Cover the bare aluminium column of a standing robot with something that can be painted in the customer's colour and changed on site, without taking the robot off its column. One piece is to cover the front half and, turned round, the rear, so we need 80 a year.

The column is a tube, 125 mm square, with 20 mm outside corners and a 4 mm wall that can be drilled and tapped. Heights are above the floor. A lower shroud, in front and rear halves that come off, closes round the column from 401 to 451 mm, with an opening 128.4 mm square and 21.7 mm corners. At the top, a collar hides everything above 910 mm, and the column's flange begins at 924 mm. Both ends should disappear under these neighbours. The only loads are hands, trolleys and cleaning.

The shroud's opening leaves 1.7 mm around the tube, so 1.5 mm sheet is the choice. Aluminium 5052-H32 takes the bends without cracking and paints well. A printed shell this thin and half a metre long would dent or warp more easily.

The blank is cut by laser and rolled at two corners, 20 mm inside, to lie on the tube. Each half ends at the middle of the tube's sides, with a 0.4 mm seam between them, so it goes on from the front or rear and slides up under the collar, with the robot in place. The shroud's halves come off first: the skin is 528 mm long, and only 459 mm are open between shroud and collar.

It runs from 392 to 920 mm: 9 mm below the shroud's opening begins, and 10 mm up inside the collar, yet 4 mm short of the flange.

Eight M3 screws, at four heights 140 mm apart, sit in the rounded corners. Pulling at 45°, each draws the front and a side onto the tube together. Their holes are drilled after bending, so they match the tube.

The part in OpenSCAD (millimetres):

```openscad
// Column skin. The front one; turned round, it is the rear.

$fn = 96;

SEAM = 0.4;  // between the front and rear skins
CLEAR_M3 = 3.4;  // ISO 273, medium

COLUMN = 125;
COLUMN_R = 20;
COLUMN_SKIN = 1.5;
SKIN_Z = [392, 920];

module rounded_square(size, radius) {
    offset(r = radius)
        square(size - 2 * radius, center = true);
}

module front_half() {
    intersection() {
        children();
        translate([-COLUMN, -SEAM / 2 - COLUMN])
            square([2 * COLUMN, COLUMN]);
    }
}

// Places on the rounded corners that look outward
module skin_screws() {
    for (x = [-1, 1], z = [469 : 140 : 899])
        translate([x * (COLUMN / 2 - COLUMN_R), COLUMN_R - COLUMN / 2, z])
            rotate([0, 90, 45 * x - 90])
                translate([0, 0, COLUMN_R + COLUMN_SKIN])
                    children();
}

difference() {
    translate([0, 0, SKIN_Z[0]])
        linear_extrude(height = SKIN_Z[1] - SKIN_Z[0])
            front_half()
                difference() {
                    rounded_square(COLUMN + 2 * COLUMN_SKIN, COLUMN_R + COLUMN_SKIN);
                    rounded_square(COLUMN, COLUMN_R);
                }

    skin_screws()
        translate([0, 0, -3])
            cylinder(d = CLEAR_M3, h = 4);
}
```
